- Floor of a moulded charging stand. It stiffens the open bottom, carries a sliding drip tray, and adds about 200 g low down, so that the stand stays put when a 725 g tool is pulled off its magnets.
- Datum: x = 0 in the middle of the parked tool, +x forward; y = 0 on the centre line.
- Back wall of the stand: from x = −93.5 to −96.5, with two slots 12.3 mm wide and 2.3 mm high at y = ±24.
- Screw bosses for 2.2 mm tapping screws at x = 39 and 52, y = ±43.2.
- Side walls leave 92.3 mm between them; the front is free to x = 64.
- Four bonded rubber feet, 10 mm across, go underneath at x = −84 and 45.5, y = ±38.
- It gets wet. Yearly need: 1,000.

Weight, a flat wet surface and 2.3 mm slots point to 2 mm stainless sheet. A plate of 153 × 91.6 mm weighs 28 cm³ × 7.9 = about 220 g. Type 304 needs no coating under the tray.

The outline is laser cut and stays flat, with no bends, so 1,000 a year need no tooling. Two tabs, 12 mm wide and 3.2 mm long, hook into the back wall and end just inside its outer face. That leaves screws only at the front: four 2.4 mm holes over the bosses.

The front edge stops at x = 60. The plate can then start 4 mm forward, clear of the slots, and slide back until the tabs are in. The sides leave about 0.3 mm to the walls. Corners have a 3 mm radius, and the tabs' corners 1 mm.

CAD program (CadQuery, mm):

```python
"""Dock base. Its two tabs hook into the stand's back wall, and four screws hold it to the bosses at the front."""

import cadquery as cq

TAPPING_CLEAR = 2.4
BASE_X = (-93, 60)
BASE_HALF = 45.8
BASE_THICK = 2
BASE_TAB, BASE_TAB_Y = (3.2, 12), 24
BASE_SCREWS = [(x, s * 43.2) for x in (39, 52) for s in (-1, 1)]
SIDES = (-1, 1)

tabs = (
    cq.Workplane("XY")
    .pushPoints([(BASE_X[0], s * BASE_TAB_Y) for s in SIDES])
    .rect(2 * BASE_TAB[0], BASE_TAB[1])
    .extrude(BASE_THICK)
    .edges("|Z")
    .fillet(1)
)

base = (
    cq.Workplane("XY")
    .center(sum(BASE_X) / 2, 0)
    .rect(BASE_X[1] - BASE_X[0], 2 * BASE_HALF)
    .extrude(BASE_THICK)
    .edges("|Z")
    .fillet(3)
    .union(tabs)
    .faces(">Z")
    .workplane(origin=(0, 0, 0))
    .pushPoints(BASE_SCREWS)
    .hole(TAPPING_CLEAR)
)

result = base
```
